- Two of these keep the hinge axle of a centrifuge's lid from sliding out sideways, one at each end: 8,000 a year.
- Datum: the axle's end shoulder; distances run outward, in mm.
- Axle: the shoulder is 7.1 across its flat; an M6 thread runs from 2 to 10.
- A steel arm ends 0.4 inside the datum. The axle passes it through an 8.8 mm eye, which must not let this part through.
- Plastic housing wall: from 17.1 to 20.1, with a 10 mm hole. The part goes in through this hole, should reach into the wall to steady the axle's end, and must not stand out of it.
- It is fitted at a bench with a 5 mm hexagon key, from outside.
- Side load is a few newtons in daily use. Spills and ethanol wipes reach it.

A common M6 hexagon nut is 11 mm across its corners and wouldn't pass the 10 mm hole. This one is a long round sleeve with its socket at the outer end, turned from 303 stainless bar, which machines well and stands spills.

The 9.5 mm diameter passes the housing's hole but not the arm's 8.8 mm eye. At 19 mm long it reaches 1.9 mm into the wall and stays 1.1 mm below its outer face. A 0.5 mm chamfer takes the sharp edge off that end.

One 5 mm hole runs right through. It is the tapping size for M6, and it leaves little more than the corners of the hexagon to broach. The thread is 12 mm deep, so the axle's end at 10 mm can't bottom before the nut seats on the shoulder. The socket is 5.06 mm across flats and 6 mm deep. It stops 1 mm short of the thread.

The model, in CadQuery:

```python
"""Hinge nut."""

import math

import cadquery as cq

NUT_D = 9.5
NUT_L = 19
NUT_TAP = 12
SOCKET_AF = 5.06
SOCKET_DEPTH = 6

socket = (
    cq.Workplane("XY", origin=(0, 0, NUT_L))
    .polygon(6, SOCKET_AF / math.cos(math.pi / 6))
    .extrude(-SOCKET_DEPTH)
)

nut = (
    cq.Workplane("XY")
    .circle(NUT_D / 2)
    .extrude(NUT_L)
    .faces(">Z")
    .edges()
    .chamfer(0.5)
    .faces(">Z")
    .workplane()
    .hole(5)
    .faces("<Z")
    .workplane()
    .hole(6, NUT_TAP)
    .cut(socket)
)

result = nut
```
